One tray carries a patrol robot's computer and radios, so that they can be tested on the bench and lowered in as a unit; 120 a year. The datum is the tray's centre, x fore and aft, y across.

- Four rubber mounts with M6 threads at (±109, ±192), screwed from above.
- Opening to pass: 250 × 450 mm.
- M4 screws, driven from above: computer (−102 and −6, −169 and −7); network switch (−84, 16 and 128); router (70, −161 and −49); satellite receiver (−16, 108 and 176); amplifier (−16, 18 and 86).
- Circuit board on M3 posts at (33 and 103, 25 and 125).
- About 1.6 kg in all, shaken by wheels without springs.
- Once the tray is in, nobody can reach its underside.
- Sheltered from rain; the air may be damp.

The mounts span 384 mm and the load is only 16 N, so stiffness against shaking matters more than strength. A flat 2 mm sheet would drum. I bend a 16 mm lip up along both long edges, which makes the tray a shallow channel in the direction of the long span. 5052 takes an inner bend radius of 2 mm without cracking.

The tray measures 240 × 404 mm and passes the opening with 5 mm to spare at each lip. The mounts' 6.6 mm holes lie 11 mm from the edge, so the screw heads just clear the bends.

Because the underside is out of reach, every thread must stay with the tray. Sheet of 2 mm holds fewer than three turns of M4, so the twelve unit holes are 5.4 mm and the four board holes 4.2 mm, sized for press-in nuts. The laser cuts all of them with the outline, and a change of radio costs only a new file.

The part in FreeCAD (millimetres):

```python
"""Electronics tray."""

import FreeCAD as App
import Part
from FreeCAD import Vector

THIN_ALU = 2
TRAY_L = 240
TRAY_W = 404
TRAY_LIP = 16
BUFFER_DX = 218
BUFFER_DY = 384
MOTION_BOARD = (110, 80)
BOARD_MARGIN = 5
CLEAR = {3: 3.4, 4: 4.5, 5: 5.5, 6: 6.6, 8: 9, 10: 11}
CLINCH = {3: (4.2, 6.3, 1.5), 4: (5.4, 7.9, 2), 5: (6.4, 8.7, 2), 6: (8.7, 11, 4)}  # shank, body, height
UNITS = {
    "Computer": (150, 116),
    "Ethernet switch": (100, 56),
    "Router": (100, 56),
    "Satellite receiver": (56, 46),
    "Amplifier": (56, 46),
}
EAR = 12
ELECTRONICS_TRAY = [("Computer", -54, -88), ("Ethernet switch", -84, 72), ("Router", 70, -105), ("Satellite receiver", -16, 142), ("Amplifier", -16, 52)]
MOTION_BOARD_AT = (68, 75)


def grid_of(dx, dy, at=(0, 0)):
    """The four corners of a hole pattern."""
    return [(at[0] + i * dx / 2, at[1] + j * dy / 2) for i in (-1, 1) for j in (-1, 1)]


def bore(shape, d, z0, z1, at):
    return shape.cut([Part.makeCylinder(d / 2, z1 - z0, Vector(x, y, z0)) for x, y in at])


def rounded_block(length, z0, z1, r):
    """A block as wide as the tray, with its two long bottom edges rounded."""
    block = Part.makeBox(length, TRAY_W, z1 - z0, Vector(-length / 2, -TRAY_W / 2, z0))
    edges = [e for e in block.Edges if abs(e.Length - TRAY_W) < 1e-6 and abs(e.CenterOfMass.z - z0) < 1e-6]
    return block.makeFillet(r, edges)


def unit_screws(name):
    length, width = UNITS[name]
    return grid_of(length + EAR, width - 20) if width > 60 else [(s * (length + EAR) / 2, 0) for s in (-1, 1)]


def board_screws(size):
    return grid_of(size[0] - 2 * BOARD_MARGIN, size[1] - 2 * BOARD_MARGIN)


def along_y(at, points):
    """Where a unit's holes fall on a tray."""
    return [(at[0] - v, at[1] + u) for u, v in points]


units = ELECTRONICS_TRAY
board_at = MOTION_BOARD_AT
board = MOTION_BOARD

# sheet bent with an inner radius of its thickness
plate = rounded_block(TRAY_L, 0, TRAY_LIP, 2 * THIN_ALU)
plate = plate.cut(rounded_block(TRAY_L - 2 * THIN_ALU, THIN_ALU, TRAY_LIP, THIN_ALU))

plate = bore(plate, CLEAR[6], 0, THIN_ALU, grid_of(BUFFER_DX, BUFFER_DY))
plate = bore(plate, CLINCH[4][0], 0, THIN_ALU, [p for name, *at in units for p in along_y(at, unit_screws(name))])
plate = bore(plate, CLINCH[3][0], 0, THIN_ALU, along_y(board_at, board_screws(board)))

result = plate
Part.show(result)
```
